Behind the front wall of a robot's tower, one plate holds a camera and two range finders, 130 g in all, so that their faces, 25 mm ahead of it, come flush with the wall. With the camera's centre as datum (mm, sideways then up), the camera has M3 threads at (±22.5, 0), the range finders at (±72, ±15), each unit has its plug in the middle of its back, and the wall offers two bosses, 12 mm across and ending level with the units' backs, 25 mm behind its outer face, with M4 threads at (0, ±28). There is room for 125 to each side, 80 up and 59 down; the tower is closed but can be damp, the units must come out together for repair, and the yearly need is 100.

All three units are 25 mm deep, so one flat plate behind them brings their faces into line without shims. The load is tiny. I laser-cut it from 2 mm 5052 and anodise it black against damp and stray light behind the windows.

It measures 176 x 76 mm with 4 mm corners: 16 mm beyond the range finders' screws and 10 mm beyond the bosses' centres.

Three 14 mm holes let the plugs through from behind. The units can then be screwed to the plate on the bench, and the whole set goes in with two M4 screws.

Holes are 3.4 mm for M3 and 4.5 mm for M4. That play lets the units be centred in the wall's windows before the screws are tightened.

The model, in build123d:

```python
"""Sensor plate."""

from build123d import *

SKIN = 2
CLEAR = {2.5: 2.9, 3: 3.4, 3.5: 4, 4: 4.5, 5: 5.5, 6: 6.6, 8: 9}  # clearance holes
X, Y, Z = Vector(1, 0, 0), Vector(0, 1, 0), Vector(0, 0, 1)
SIDES = (-1, 1)
FINDER_Y = 72
SENSOR_PLATE = (176, 76)
BOSS_Z = 28
CAMERA_SCREW_Y = 22.5
FINDER_SCREW_Z = 15
UNDER = (Align.CENTER, Align.CENTER, Align.MAX)


def at(point, way=Z, across=None):
    """A place at point whose z looks along way."""
    way = Vector(way).normalized()
    return Plane(point, x_dir=across or (Y if abs(way.X) > 0.5 else X - way * way.X), z_dir=way).location


def spots(points, z=0, way=Z):
    return [at((x, y, z), way) for x, y in points]


def grid_of(x, y):
    return [(i * x, j * y) for i in SIDES for j in SIDES]


def drill(diameter, depth, places):
    """Holes that enter at places and run down their z."""
    with Locations(*places):
        Cylinder(diameter / 2, depth, align=UNDER, mode=Mode.SUBTRACT)


def rounded_box(width, length, radius, height, places, mode=Mode.ADD):
    """A rounded rectangle, extruded from each of places along its z."""
    with BuildSketch(*[Plane(place) for place in places]) as sketch:
        if width == length == 2 * radius:
            Circle(radius)
        elif radius >= min(width, length) / 2:
            SlotOverall(max(width, length), min(width, length), rotation=90 * (length > width))
        else:
            RectangleRounded(width, length, radius)
    for face in sketch.sketch.faces():
        extrude(face, amount=height, mode=mode)


SENSOR_SCREWS = [(side * CAMERA_SCREW_Y, 0) for side in SIDES] + grid_of(FINDER_Y, FINDER_SCREW_Z)

with BuildPart() as plate:
    rounded_box(*SENSOR_PLATE, 4, SKIN, [Location()])
    drill(CLEAR[3], SKIN, spots(SENSOR_SCREWS, SKIN))
    drill(CLEAR[4], SKIN, spots([(0, side * BOSS_Z) for side in SIDES], SKIN))
    drill(14, SKIN, spots([(0, 0), (-FINDER_Y, 0), (FINDER_Y, 0)], SKIN))  # for the plugs

result = plate.part
```
